Needed: the toothed end of a servo motor's rotor, as a separate piece, so that the rotor shaft itself can stay plain.

- Mating wheel: 38 teeth, normal module 1, right-handed, helix 18.84°, 11 mm wide, 28 mm from the rotor's axis.
- Ratio: between 2.4 and 2.6 to 1.
- Rotor shaft: steel, 19 mm outside at its nose, with a bore of 12 mm, 22 mm deep. The wheel's mid-plane lies 10.5 mm in front of the nose.
- Torque: 8 Nm peak, reversing, with 344 N of thrust.
- The rotor's 20 mm oil seal must pass over the piece, so nothing may exceed 19 mm.
- It runs at 3,000 rpm in gear oil.
- Yearly need: 4,000.

At 28 mm centres and module 1, the helix fixes the tooth sum at 53, so the pinion has 15 teeth, left-handed, and the ratio is 2.53. On this helix 15 teeth cut like 17.7 straight ones, so the hob doesn't undercut them. The tip diameter is 17.8 mm, and the seal passes.

Peak tooth force is 8 Nm / 7.92 mm = 1,010 N. I use 16MnCr5 with case-hardened teeth. The face is 13 mm wide, so it covers the 11 mm wheel with 1 mm to spare at each end.

The shank is ground to 12.03 mm and pressed in. At 0.03 mm of interference the pressure is about 155 N/mm², and 18.5 mm of seat holds some 65 Nm at a friction of 0.1. No key is needed, which would weaken a nose with a 3.5 mm wall. The shank's end tapers to start the press.

Between teeth and shank a 13 mm neck lies below the 13.3 mm root, so the hob runs out freely.

The model, in FreeCAD:

```python
"""Plug-in pinion. Its shank carries the torque by its press fit alone."""

from math import acos, atan, cos, degrees, pi, radians, sin, tan
import FreeCAD as App
import Part
from FreeCAD import Vector

PRESS = 0.03
CENTRES, MODULE, PINION_TEETH, WHEEL_TEETH = 28, 1, 15, 38
HELIX = degrees(acos(MODULE * (PINION_TEETH + WHEEL_TEETH) / (2 * CENTRES)))
MESH_Y = 7.5
PINION_FACE = 13
BACKLASH = 0.04
PRESSURE = radians(20)
NOSE_Z = 3
SHANK_D = 12
SHANK = 20


def turned(profile):
    """A round body about Z from its (radius, z) outline."""
    points = [Vector(x, 0, z) for x, z in profile]
    face = Part.Face(Part.makePolygon(points + points[:1]))
    return face.revolve(Vector(0, 0, 0), Vector(0, 0, 1), 360)


def pitch_radius(teeth):
    return MODULE * teeth / cos(radians(HELIX)) / 2


def helical(teeth, width, hand):
    """Involute teeth about z = 0, where one of them points along +X."""
    r, alpha = pitch_radius(teeth), atan(tan(PRESSURE) / cos(radians(HELIX)))
    base, tip, root = r * cos(alpha), r + MODULE, r - 1.25 * MODULE
    involute = lambda at: tan(acos(min(base / at, 1))) - acos(min(base / at, 1))
    half = lambda at: pi / (2 * teeth) - BACKLASH / (2 * r) + involute(r) - involute(at)
    twist = hand * width * tan(radians(HELIX)) / r
    radii = [root + 0.2 + (tip - root - 0.2) * k / 5 for k in range(6)]

    def spline(points):
        curve = Part.BSplineCurve()
        curve.interpolate(points)
        return curve.toShape()

    edges = []
    for k in range(teeth):
        middle = 2 * pi * k / teeth - twist / 2
        at = lambda radius, angle: Vector(radius * cos(angle + middle), radius * sin(angle + middle), 0)
        edges += [
            spline([at(x, -half(x)) for x in radii]),
            Part.Arc(at(tip, -half(tip)), at(tip, 0), at(tip, half(tip))).toShape(),
            spline([at(x, half(x)) for x in reversed(radii)]),
            Part.Arc(at(radii[0], half(radii[0])), at(root, pi / teeth), at(radii[0], 2 * pi / teeth - half(radii[0]))).toShape(),
        ]
    section = Part.Wire(edges)

    # The section follows the straight spine and turns with the helix
    spine = Part.Wire([Part.makeLine(Vector(0, 0, 0), Vector(0, 0, width))])
    helix = Part.makeHelix(2 * pi * width / abs(twist), width, 1, 0, twist < 0)
    sweep = Part.BRepOffsetAPI.MakePipeShell(spine)
    sweep.setAuxiliarySpine(helix, True, 0)
    sweep.add(section)
    sweep.build()
    sweep.makeSolid()
    return sweep.shape().translated(Vector(0, 0, -width / 2))


SHANK_Z = MESH_Y + NOSE_Z
PINION_SHANK = [(6.5, PINION_FACE / 2), (6.5, SHANK_Z), ((SHANK_D + PRESS) / 2, SHANK_Z), ((SHANK_D + PRESS) / 2, SHANK_Z + SHANK - 1.5), (SHANK_D / 2 - 0.5, SHANK_Z + SHANK)]

pinion = helical(PINION_TEETH, PINION_FACE, -1)
pinion = pinion.fuse(turned([(0, PINION_FACE / 2), *PINION_SHANK, (0, SHANK_Z + SHANK)]))

result = pinion
Part.show(result)
```
